This is the top of a robot's rear housing, where staff find the switches. It closes a welded wall of 2 mm aluminium sheet and is welded to it. Coordinates are from the robot's centre, in mm; ten a year.

- Wall, outside: front at x = −98, flanks at y = ±234, rear arc of radius 440 about (88, 0), corners of radius 18.
- Posts below: M5 screws at (−235, ±216), flush on top.
- Switches with 22 mm threads: (−190, 185), (−300, 0), (−300, 45), (−295, 90).
- Mast Ø25 passes at (−158, −190), held by three M4 screws on radius 27 at −50°, 70° and 190°.
- Tablet stand: M4 screws at (−175, ±100); 12 mm lead hole at (−258, 0).
- A 50 N knock at the tip of the beacon on the mast, 530 mm up.
- People brush against the edge; it gets wiped with disinfectant.

The mast decides the thickness. A 50 N knock 530 mm up puts 26.5 N m into the plate through a small ring of screws, so I use 6 mm plate and not the wall's 2 mm sheet. It is 5052 aluminium, which welds well to the aluminium wall.

The outline and the large holes are laser-cut, the screw holes drilled in a jig. Switch holes are 22.4 mm and the mast hole 26 mm, for easy fitting.

The upper edge is rounded to 4 mm on the router, so nobody catches a sleeve or a hand on it. That leaves 2 mm of upright edge at the bottom for the weld. The M5 countersinks are under 3 mm deep, so their heads lie flush with plenty of plate beneath. Powder coating follows the welding.

The part in CadQuery (millimetres):

```python
"""Rear top."""

import math
import cadquery as cq

END_RADIUS = 440
REAR_FRONT, REAR_NOSE, REAR_HALF = -98, 352, 234
REAR_T = 2
REAR_BEND = 16
REAR_TOP_T = 6
TIE_AT = (-235, 216)
MAST_AT = (-158, -190)
MAST_D = 25
STOP_AT, MAIN_SWITCH_AT, RESET_AT, RELEASE_AT = (-190, 185), (-300, 0), (-300, 45), (-295, 90)
PANEL_SWITCHES = {"Stop button": STOP_AT, "Main switch": MAIN_SWITCH_AT, "Reset button": RESET_AT, "Release switch": RELEASE_AT}
CRADLE_SCREWS, TABLET_LEAD_AT = [(-175, -100), (-175, 100)], (-258, 0)
CLEARANCE = {2: 2.4, 2.5: 2.9, 3: 3.4, 4: 4.5, 5: 5.5, 6: 6.6, 8: 9}
BOTH = (-1, 1)


def polar(r, angle, z=0):
    return (r * math.cos(math.radians(angle)), r * math.sin(math.radians(angle)), z)


def spaced(count, start=0.0):
    return [start + 360 * k / count for k in range(count)]


TIES = [(TIE_AT[0], s * TIE_AT[1]) for s in BOTH]

LEAD_HOLE_D = 12
MAST_SCREWS = [(MAST_AT[0] + polar(27, a)[0], MAST_AT[1] + polar(27, a)[1]) for a in spaced(3, -50)]
REAR_TOP_EDGE = 4

blank = (
    cq.Workplane("XY")
    .box(400, 2 * REAR_HALF, REAR_TOP_T, centered=(False, True, False))
    .translate((REAR_FRONT - 400, 0, 0))
)

top = (
    cq.Workplane("XY")
    .center(END_RADIUS - REAR_NOSE, 0)
    .circle(END_RADIUS)
    .extrude(REAR_TOP_T)
    .intersect(blank)
    .edges("|Z")
    .fillet(REAR_BEND + REAR_T)
    .faces(">Z")
    .edges()
    .fillet(REAR_TOP_EDGE)
)

result = (
    top.faces(">Z")
    .workplane(origin=(0, 0, REAR_TOP_T))
    .pushPoints(list(PANEL_SWITCHES.values()))
    .hole(2 * 11.2)
    .pushPoints([MAST_AT])
    .hole(MAST_D + 1)
    .pushPoints([TABLET_LEAD_AT])
    .hole(LEAD_HOLE_D)
    .pushPoints(TIES)
    .cskHole(CLEARANCE[5], 2.24 * 5, 90)
    .pushPoints(MAST_SCREWS + CRADLE_SCREWS)
    .hole(CLEARANCE[4])
)
```
